A small indoor drone holds its height by a pressure sensor on its circuit board, a few centimetres from four fans. Gusts and stray light upset the reading, yet slow changes of air pressure must get through. This part surrounds the sensor on all sides; a separate lid closes it above.
- Sensor: 2.0 x 2.5 mm and 1 mm high, soldered on the board. Nothing may touch it.
- Free patch of board round it: 6.2 mm square, centred on the sensor.
- The lid needs a flat face all round the opening to stick to.
- Fitted by hand, without tools, after soldering.
- Carries no load but its own weight and the lid's.
- 200,000 a year.

Open-cell foam suits both halves of the task: it slows a gust but lets the mean pressure through, and it weighs next to nothing. I cut it from strip with adhesive on both faces, so it sticks to the board below and to the lid above without a separate gluing step.

The outline is 5.4 mm square, which leaves 0.4 mm all round on the free patch for placing by hand. The window is 3.3 mm square and clears the sensor's longer side by 0.4 mm at each end. Fingers alone place soft foam to about 0.3 mm, and the die can be 0.1 mm out on each side, so 0.4 mm is needed at both. A 2.8 mm window would be 0.25 mm short of that and could touch the sensor, and a 5.8 mm outline would be 0.2 mm short at the patch's edge. The 3.3 mm window in the 5.4 mm outline leaves a border 1.05 mm wide to stick to, enough for a lid of foam. At 2 mm thick it keeps the lid 1 mm above the sensor. Corners have a radius of 0.5 mm, and one stroke of the die cuts window and outline together, so the border stays even.

The model, in CadQuery:

```python
"""Barometer collar."""

import cadquery as cq

FOAM = 5.4
FOAM_WINDOW = 3.3
FOAM_R = 0.5
FOAM_COLLAR_T = 2

window = (
    cq.Workplane("XY")
    .rect(FOAM_WINDOW, FOAM_WINDOW)
    .extrude(FOAM_COLLAR_T)
    .edges("|Z")
    .fillet(FOAM_R)
)

collar = (
    cq.Workplane("XY")
    .rect(FOAM, FOAM)
    .extrude(FOAM_COLLAR_T)
    .edges("|Z")
    .fillet(FOAM_R)
    .cut(window)
)

result = collar
```
